The terminal block, its wiring and the arc chutes on top of our three-pole breaker need a hood. Please design its frame; we build 4,000 a year.

Datum: the breaker's middle (x), the mounting face (z) and the hood's front (d). The frame is held on the case's side faces, 306 apart, by M6 screws at d 110 and 195, z 320. An insulating plate, 310 x 215, lies on top at z 400. Its front M3 screws are at x ±133, d 26.5. Its rear ones go into two removable cleats, which M3 screws hold inside the frame at d 192.5 and 204.5, z 387, each within 12 mm of d 198.5.

The terminal block is fixed in front by two M5 screws at x ±126.5, z 388.5. Its tails come through above z 375, over a width of 234, and six bundles of wires are tied below them.

Three chutes, reaching x ±141, lift out upward. Their hot gas must leave to the rear; an insulating screen, which stands between the cheeks at d 77 to 80, keeps it from the terminals. An M6 stud earths the frame.

One sheet of 2 mm steel, folded to a U, gives a front for the terminal block and two cheeks, and leaves the rear open for the gas. DC01 takes the tight folds, 1 mm inside radius. Laser cutting and folding suit 4,000 a year, which would not pay for a blanking die.

The cheeks stand 306 apart inside, the case's own width, so they lie against it without play; their free rear ends spring apart by hand to pass over it. Legs reach down to z 311 for the M6 screws. Along their tops, flanges 13 wide carry the plate. They end at x 142, 1 mm outside the chutes, so that these lift out past them. At the rear the flanges stop at d 182.5, which leaves 4 mm before the cleats.

Two tabs, 20 wide, take the plate's front screws in pressed nuts. The front is cut away over 236 mm from z 362 upward for the tails. Below that, six pairs of slots take cable ties. Reliefs at the ends of tabs and flanges keep the folds from tearing.

The model, in FreeCAD:

```python
"""Hood frame. A U of sheet: the front carries the terminal block, the cheeks stand on legs; two tabs and two flanges take the hood plate."""

import FreeCAD as App
import Part
from FreeCAD import Vector
from math import sin, tan


def row(count, pitch, middle=0):
    return [middle + (k - (count - 1) / 2) * pitch for k in range(count)]


def about(middle, width):
    return (middle - width / 2, middle + width / 2)


def grown(span, by):
    return (span[0] - by, span[1] + by)


SIDES = (-1, 1)
CLEAR = {3: 3.4, 4: 4.5, 5: 5.5, 6: 6.6, 8: 9, 10: 11}  # clearance holes
CLINCH = {3: (4.2, 6.3, 1.5), 5: (6.4, 8.7, 2)}
SEAT_X = 153  # the case's side faces, on which the frame is screwed
HOOD_T, HOOD_L, HOOD_Z, HOOD_FLANGE = 2, 215, (340, 400), 13  # the arc chutes lift out between the flanges
HOOD_X, HOOD_SILL = SEAT_X + HOOD_T, 362
HOOD_TOP_SCREWS = [(s * 133, y) for s in SIDES for y in (26.5, 198.5)]
HOOD_SCREWS = [(y, 320) for y in (110, 195)]
CLEAT_W = 24
CLEAT_Y = HOOD_TOP_SCREWS[1][1]
CLEAT_HOLES = [(y, 387) for y in row(2, 12)]
CLEAT_SCREWS = [(CLEAT_Y + y, z) for y, z in CLEAT_HOLES]
WAY_PITCH = 9.75
TIERS = [(24, 382.5, -17, -24), (23, 395.5, -7, -14)]
EAR_X = 126.5
EAR_Z = 388.5
BOND_THREAD = 6
HOOD_BOND = (-15, 351)
HOOD_TIES = [(x, 351) for x in (-108, 5, 27, 50, 85, -90)]  # bridges in the hood frame: x, z
AXES = {"x": Vector(1, 0, 0), "y": Vector(0, 1, 0), "z": Vector(0, 0, 1)}


def place(axis, at, u, v):
    """The point (u, v) on the plane across an axis; its coordinates are (y, z), (x, z) or (x, y)."""
    return {"x": Vector(at, u, v), "y": Vector(u, at, v), "z": Vector(u, v, at)}[axis]


def pad(axis, start, end, *corners):
    """Extrudes a polygon of corners (u, v) or (u, v, radius) along an axis from start to end."""
    points = [place(axis, start, corner[0], corner[1]) for corner in corners]
    bends = []
    for before, point, after, corner in zip(points[-1:] + points, points, points[1:] + points[:1], corners):
        radius = corner[2] if len(corner) > 2 else 0
        if radius:
            a, b = (before - point).normalize(), (after - point).normalize()
            half = a.getAngle(b) / 2
            reach = radius / tan(half)
            middle = point + (a + b).normalize() * (radius / sin(half) - radius)
            bends.append((point + a * reach, middle, point + b * reach))
        else:
            bends.append((point,))
    edges = []
    for bend, following in zip(bends, bends[1:] + bends[:1]):
        if len(bend) == 3:
            edges.append(Part.Arc(*bend).toShape())
        edges.append(Part.LineSegment(bend[-1], following[0]).toShape())
    return Part.Face(Part.Wire(edges)).extrude(AXES[axis] * (end - start))


def box(axis, start, end, u, v, radius=0):
    """A block from its two spans, with rounded corners."""
    return pad(axis, start, end, (u[0], v[0], radius), (u[1], v[0], radius), (u[1], v[1], radius), (u[0], v[1], radius))


def circles(axis, start, end, diameter, *centres):
    return [Part.makeCylinder(diameter / 2, end - start, place(axis, start, u, v), AXES[axis]) for u, v in centres]


def tie_slots(bridges):
    """Two slots beside each bridge for a cable tie."""
    return [box("y", 0, HOOD_T, about(u, 2.5), about(v, 6), 0.5) for middle, v in bridges for u in row(2, 7, middle)]


t, (low, top) = HOOD_T, HOOD_Z
screw_x, screw_y = HOOD_TOP_SCREWS[2]
(leg_front, leg_z), (leg_back, _) = HOOD_SCREWS
tab, flange_front, flange_back = about(screw_x, 20), 70, CLEAT_Y - CLEAT_W / 2 - 4

front = pad("z", low, top, (0, 0), (HOOD_X, 0, 1 + t), (HOOD_X, flange_front), (SEAT_X, flange_front), (SEAT_X, t, 1), (0, t))
flange = pad("y", flange_front, flange_back,
             (HOOD_X, low), (HOOD_X, top, 1 + t), (HOOD_X - HOOD_FLANGE, top),
             (HOOD_X - HOOD_FLANGE, top - t), (SEAT_X, top - t, 1), (SEAT_X, low))
cheek = box("x", SEAT_X, HOOD_X, (flange_back, HOOD_L), HOOD_Z)
half = front.multiFuse([flange, cheek]).removeSplitter()

# bend reliefs
half = half.cut([box("z", top - 4, top, grown(tab, t), (0, t))]
                + [box("z", top - 4, top, (SEAT_X, HOOD_X), (y, y + t)) for y in (flange_front - t, flange_back)])

top_tab = pad("x", *tab, (0, low), (0, top, 1 + t), (screw_y + 8, top), (screw_y + 8, top - t), (t, top - t, 1), (t, low))
leg = pad("x", SEAT_X, HOOD_X, (leg_front - 20, low), (leg_front - 10, leg_z - 9, 4), (leg_back + 10, leg_z - 9, 4), (HOOD_L, low))
half = half.multiFuse([top_tab, leg]).removeSplitter()

half = half.cut(circles("x", SEAT_X, HOOD_X, CLEAR[6], *HOOD_SCREWS)
                + circles("x", SEAT_X, HOOD_X, CLEAR[3], *CLEAT_SCREWS)
                + circles("y", 0, t, CLINCH[5][0], (EAR_X, EAR_Z)))
frame = half.fuse(half.mirror(Vector(0, 0, 0), Vector(1, 0, 0))).removeSplitter()

window = box("y", 0, t, about(0, TIERS[0][0] * WAY_PITCH + 2), (HOOD_SILL, top + 5), 3)  # for the terminals' tails
frame = frame.cut([window]
                  + tie_slots(HOOD_TIES)
                  + circles("z", top - t, top, CLINCH[3][0], *HOOD_TOP_SCREWS)
                  + circles("y", 0, t, BOND_THREAD, HOOD_BOND))

result = frame.removeSplitter()
Part.show(result)
```
